This plate closes the foot of a vacuum pump, carries its parts and sheds up to 180 W into cooling water. Datums: its underside, and the outlet at 0°.

Below: four M16 leg studs on a 138 mm square, each pulled 26 kN if the rotor seizes; bearing seat, 41.92 mm spigot, three M4 on 52 mm; oil sump, four M5 on 91 mm; M5 earth screw.

Above: body at 38 mm, 236 mm outside, 174 mm bore, eight M8 on 198 mm; motor column at 41 mm, spigot 79.92 x 3 mm, foot 119 mm, six M6 on 107 mm. Outlet gas passes under a ring at 37.8 mm, 124 to 164 mm across.

Rim, at 17 mm: socket 165° (four M3, 22 mm apart), M6 air-inlet screw 208°, M8 x 1 oil filler 80°, two G1/8 water ports about 108°.

Oil drains through the bearing seat. Yearly need: 300.

The plate has to part vacuum, oil, water and air, so it is one solid disc of 6061-T6, turned, then milled, drilled and tapped. Aluminium leads the heat well to the water. Two 8.8 mm bores meet in a V inside the metal, so no joint lies between water and vacuum.

The 38 mm thickness takes M16 threads 24 mm deep for the 26 kN, and leaves at least 8.5 mm of metal over their drill holes.

A gutter from 119 to 156 mm in diameter, 11 mm deep, gives the gas 7.8 mm of height under most of the ring. A channel 1 mm deeper takes stray oil from it to the central well, whose floor falls 1.5 mm towards the bearing seat. Vent air comes up on a shelf 4 mm above the gutter's floor, clear of that oil. A 3 mm spigot centres the body, with a rubber ring's groove outside it.

The model, in CadQuery:

```python
"""Base plate."""

import math
import cadquery as cq

SLIP = 0.08
EDGE = 0.5
FINE_PITCH = 1
PITCH = {3: 0.5, 4: 0.7, 5: 0.8, 6: 1, 8: 1.25, 12: 1.75, 16: 2}
CLEAR = {3: 3.4, 4: 4.5, 5: 5.5, 6: 6.6, 8: 9}
# taps are (diameter, depth), seals are (bore, cord)
BASE_SEAL = (178, 3)
SOCKET_SEAL = (18, 2)
VENT_SEAL = (9, 2)
VENT_GLAND = (VENT_SEAL[0] + 1, VENT_SEAL[1])  # the ring hugs this groove's inner wall, and stays there when the screw is open
GLAND = {4: (5, 2.8), 3: (4, 2.25), 2: (2.7, 1.5), 1.5: (2, 1.15)}  # cord: width and depth of its groove
LEG_H = 70
LEG_SQUARE = 138
LEG_TAP = (16, 24)
BODY_D = 236
BASE_T = 38
BASE_CHAMFER = 6
BODY_BORE, SPIGOT_H, EARTH_TAP = 174, 3, (5, 10)
BODY_PCD, BODY_SCREWS, BODY_TAP, BODY_CBORE = 198, 8, (8, 16), (14, 11)
Z_BODY = LEG_H + BASE_T
Z_DECK = Z_BODY + SPIGOT_H
Z_RIM = 87
VENT_ANGLE = -152
VENT_FACE = 116.5
VENT_SPOT = 18
VENT_TAP = (6, 15)
VENT_DUCT = 5
VENT_DUCT_L = 38
VENT_RISER_D = 3
SOCKET_ANGLE = 165
SOCKET_FACE = 115
SOCKET_HOLES = 22
SOCKET_TAP = (3, 8)
LEAD_BORE = 14
GROMMET_HOLE, GROMMET_WALL = 10, 5
WATER_TAP = (9.728, 10)
WATER_BORE = 8.8
WATER_SPOT = 16
WATER_SUNK = 3
WATER_ANGLE, WATER_SPREAD, WATER_MEET, WATER_L, WATER_POINT = 108, 20, 52, 66, 1.6
WELL_D = 80
WELL_FLOOR = 9
WELL_DISH = 1.5
SEAT_SPIGOT = 42
SEAT_PCD = 52
CAP_SCREW = 4
COLUMN_FOOT = 119
COLUMN_PCD = 107
COLUMN_TAP = (6, 12)
GUTTER, GUTTER_DEPTH, SHELF_D, SHELF_DEPTH, CHANNEL_W, CHANNEL_END, CHANNEL_ANGLE = (COLUMN_FOOT, 156), 11, 169, 7, 10, 70, 45
SUMP_PCD = 91
SUMP_TAP = (5, 10)
PLUG_TAP = (8, 10)
PLUG_SPOT = 14
PLUG_ANGLE = 80
FILLER_FACE = 107
LEAD_BORE_L = SOCKET_FACE - WELL_D / 2 - GROMMET_WALL
FILLER_L = FILLER_FACE - WELL_D / 2 + 1


def side(angle, radius, centre=(0, 0, Z_RIM - LEG_H)):
    """A face on the side of the pump, with its z pointing outward."""
    a = math.radians(angle)
    out = cq.Vector(math.cos(a), math.sin(a), 0)
    return cq.Workplane(cq.Plane(cq.Vector(*centre) + out * radius, (-math.sin(a), math.cos(a), 0), out))


def ring(bore, d, z, height):
    return cq.Workplane("XY", origin=(0, 0, z)).circle(d / 2).circle(bore / 2).extrude(height)


def tap_drill(tap):
    """Diameter and depth of the hole under a blind thread."""
    d, depth = tap
    pitch = PITCH[d]
    return round(d - pitch + 0.01, 1), depth + 1.6 * pitch


def drilled(places, d, depth, way=-1):
    """Cylinders that run against the workplane's normal, or along it if way is 1."""
    return places.circle(d / 2).extrude(way * depth, combine=False)


def tapped(places, tap, way=-1):
    return drilled(places, *tap, way).union(drilled(places, *tap_drill(tap), way))


def gland(seal, face):
    """The groove of a face seal."""
    bore, cord = seal
    width, depth = GLAND[cord]
    return (
        face.circle((bore + cord + width) / 2)
        .circle((bore + cord - width) / 2)
        .extrude(-depth, combine=False)
    )


deck = BASE_T + SPIGOT_H
top = cq.Workplane("XY", origin=(0, 0, deck))
bottom = cq.Workplane("XY")
vent = side(VENT_ANGLE, VENT_FACE)
socket = side(SOCKET_ANGLE, SOCKET_FACE)
filler = side(PLUG_ANGLE, FILLER_FACE)

# (diameter, height) corners
spigot_d = BODY_BORE - SLIP
section = [
    (SEAT_SPIGOT + 2 * EDGE, 0),
    (BODY_D - 2 * EDGE, 0),
    (BODY_D, EDGE),
    (BODY_D, BASE_T - BASE_CHAMFER),
    (BODY_D - 2 * BASE_CHAMFER, BASE_T),
    (spigot_d, BASE_T),
    (spigot_d, deck - EDGE),
    (spigot_d - 2 * EDGE, deck),
    (WELL_D + 2 * EDGE, deck),
    (WELL_D, deck - EDGE),
    (WELL_D, WELL_FLOOR + WELL_DISH),  # the dished floor leads the returning oil through the lower bearing
    (SEAT_SPIGOT, WELL_FLOOR),
    (SEAT_SPIGOT, EDGE),
]
base = cq.Workplane("XZ").polyline([(d / 2, z) for d, z in section]).close().revolve()

base = base.cut(ring(*GUTTER, deck - GUTTER_DEPTH, GUTTER_DEPTH))  # gas passes under the drag stators here, and stray oil runs to the well
channel = (
    cq.Workplane("XY", origin=(0, 0, deck))
    .transformed(rotate=(0, 0, CHANNEL_ANGLE))
    .center(CHANNEL_END / 2, 0)
    .slot2D(CHANNEL_END + CHANNEL_W, CHANNEL_W)
    .extrude(-GUTTER_DEPTH - 1)
)
base = base.cut(channel)
base = base.cut(ring(GUTTER[1], SHELF_D, deck - SHELF_DEPTH, SHELF_DEPTH))  # the vent opens on this dry shelf
base = base.cut(gland(BASE_SEAL, cq.Workplane("XY", origin=(0, 0, BASE_T))))

base = base.cut(tapped(top.polarArray(COLUMN_PCD / 2, SOCKET_ANGLE + 30, 360, 6), COLUMN_TAP))
base = base.cut(tapped(bottom.rarray(LEG_SQUARE, LEG_SQUARE, 2, 2), LEG_TAP, 1))
base = base.cut(tapped(bottom.pushPoints([(0, BODY_PCD / 2)]), EARTH_TAP, 1))  # for the earth lead
base = base.cut(tapped(bottom.polarArray(SUMP_PCD / 2, SOCKET_ANGLE + 45, 360, 4), SUMP_TAP, 1))
body_at = bottom.polarArray(BODY_PCD / 2, 18, 360, BODY_SCREWS)
base = base.cut(drilled(body_at, CLEAR[BODY_TAP[0]], BASE_T, 1))
base = base.cut(drilled(body_at, *BODY_CBORE, 1))
seat_at = bottom.polarArray(SEAT_PCD / 2, 0, 360, 3)
drain_at = bottom.polarArray(SEAT_PCD / 2, 60, 360, 3)
base = base.cut(drilled(seat_at, CAP_SCREW, WELL_FLOOR + WELL_DISH, 1))  # tapped through
base = base.cut(drilled(drain_at, CLEAR[CAP_SCREW], WELL_FLOOR + WELL_DISH, 1))

base = base.cut(socket.rect(BODY_D, BODY_D).extrude(BASE_CHAMFER, combine=False))
base = base.cut(drilled(socket, LEAD_BORE, LEAD_BORE_L))
base = base.cut(drilled(socket, GROMMET_HOLE, LEAD_BORE_L + GROMMET_WALL + 1))
base = base.cut(gland(SOCKET_SEAL, socket))
base = base.cut(tapped(socket.rarray(SOCKET_HOLES, SOCKET_HOLES, 2, 2), SOCKET_TAP))

base = base.cut(drilled(vent, VENT_SPOT, 2, 1))
base = base.cut(gland(VENT_GLAND, vent))
base = base.cut(tapped(vent, VENT_TAP))
base = base.cut(drilled(vent, VENT_DUCT, VENT_DUCT_L))
vent_riser = top.polarArray(VENT_FACE - VENT_DUCT_L + VENT_RISER_D, VENT_ANGLE, 360, 1)
base = base.cut(drilled(vent_riser, VENT_RISER_D, Z_DECK - Z_RIM))

# oil goes in here from a syringe
base = base.cut(drilled(filler, PLUG_SPOT, BODY_D / 2 - FILLER_FACE, 1))
base = base.cut(drilled(filler, *PLUG_TAP))
base = base.cut(drilled(filler, PLUG_TAP[0] - FINE_PITCH, FILLER_L))

water_meet = (
    WATER_MEET * math.cos(math.radians(WATER_ANGLE)),
    WATER_MEET * math.sin(math.radians(WATER_ANGLE)),
    Z_RIM - LEG_H,
)
for way in (-1, 1):  # cooling water runs through two bores that meet in a V
    port = side(WATER_ANGLE + way * WATER_SPREAD, WATER_L, water_meet)
    base = base.cut(drilled(port, WATER_SPOT, WATER_SUNK, 1))
    base = base.cut(drilled(port, *WATER_TAP))
    base = base.cut(drilled(port, WATER_BORE, WATER_L))
    point = cq.Solid.makeCone(WATER_BORE / 2, 0, WATER_POINT, cq.Vector(*water_meet), port.plane.zDir * -1)
    base = base.cut(cq.Workplane(obj=point))

result = base
```
